Behind the middle screen of a racing simulator, two uprights tie a pair of cross rails to the cockpit's front beam; at 100 machines a year that makes 200. With the underside of the beam's 38.1 mm square stay as datum, the rails' flat front faces lie behind the upright from 70.2 to 146.4 mm and from 380.9 to 457.1 mm up, and the stay ends 38.1 mm in front of those faces, 335 mm to the side of the machine's middle. The screen's back bulges to 300 mm each side of the middle, and its edge comes within 40 mm of the rails' faces. Each upright's share is taken as 15 kg, shaken at 0.3 g level and 0.5 g vertical.

The upright fills the 38.1 mm between stay and rails, so 38.1 mm square tube touches both with flat faces and needs no packing. Standing 335 mm out, its inner face is at 316 mm, 16 mm clear of the screen's bulge. In front, the screen's thin edge passes with 1.9 mm to spare.

It is 457.1 mm long: it starts level with the stay's underside and ends flush with the top of the upper rail, so each rail is welded over its whole height. Both ends are sawn square.

The level force is 15 x 0.3 x 9.81 = 44 N, about 400 mm above the stay, which bends the tube by 18 N m. With a 1.9 mm wall the section modulus is near 3,100 mm³, so the stress is about 6 MPa. The weight and its vertical shake come to 15 x 1.5 x 9.81 = 221 N. Taken at the rails' middle, 38 mm behind the tube's, they add 8 N m, or 3 MPa, and press the tube with 1 MPa more. That makes about 10 MPa in all, against a yield point of 235. Weight high on the cockpit costs stability, so I keep this thin wall, in S235 for welding.

The model, in FreeCAD:

```python
"""Screen strut. It is drawn lying down: x = 0 is its lower end, level with the stay's underside, and x runs up the upright."""

import FreeCAD as App
import Part
from FreeCAD import Vector

LIGHT_WALL = 1.9  # tube walls
SMALL_TUBE, POST_TUBE = 38.1, 76.2
SCREEN_Z = 1687
STRUT_FROM = 1268


def corner_radius(wall):
    return round(1.5 * wall, 1)


def rounded_bar(w, h, radius, start, end):
    """A solid bar along x, centred on the axis, with its long edges rounded."""
    bar = Part.makeBox(end - start, w, h, Vector(start, -w / 2, -h / 2))
    middle = (start + end) / 2
    long_edges = [e for e in bar.Edges if abs(e.CenterOfMass.x - middle) < 0.001]
    return bar.makeFillet(radius, long_edges)


def box_tube(w, h, wall, start, end):
    """A sawn rectangular tube along x, w wide and h high."""
    outer = rounded_bar(w, h, corner_radius(wall), start, end)
    inner = rounded_bar(w - 2 * wall, h - 2 * wall, corner_radius(wall) - wall, start, end)
    return outer.cut(inner)


result = box_tube(SMALL_TUBE, SMALL_TUBE, LIGHT_WALL, 0, SCREEN_Z + POST_TUBE / 2 - STRUT_FROM)
Part.show(result)
```
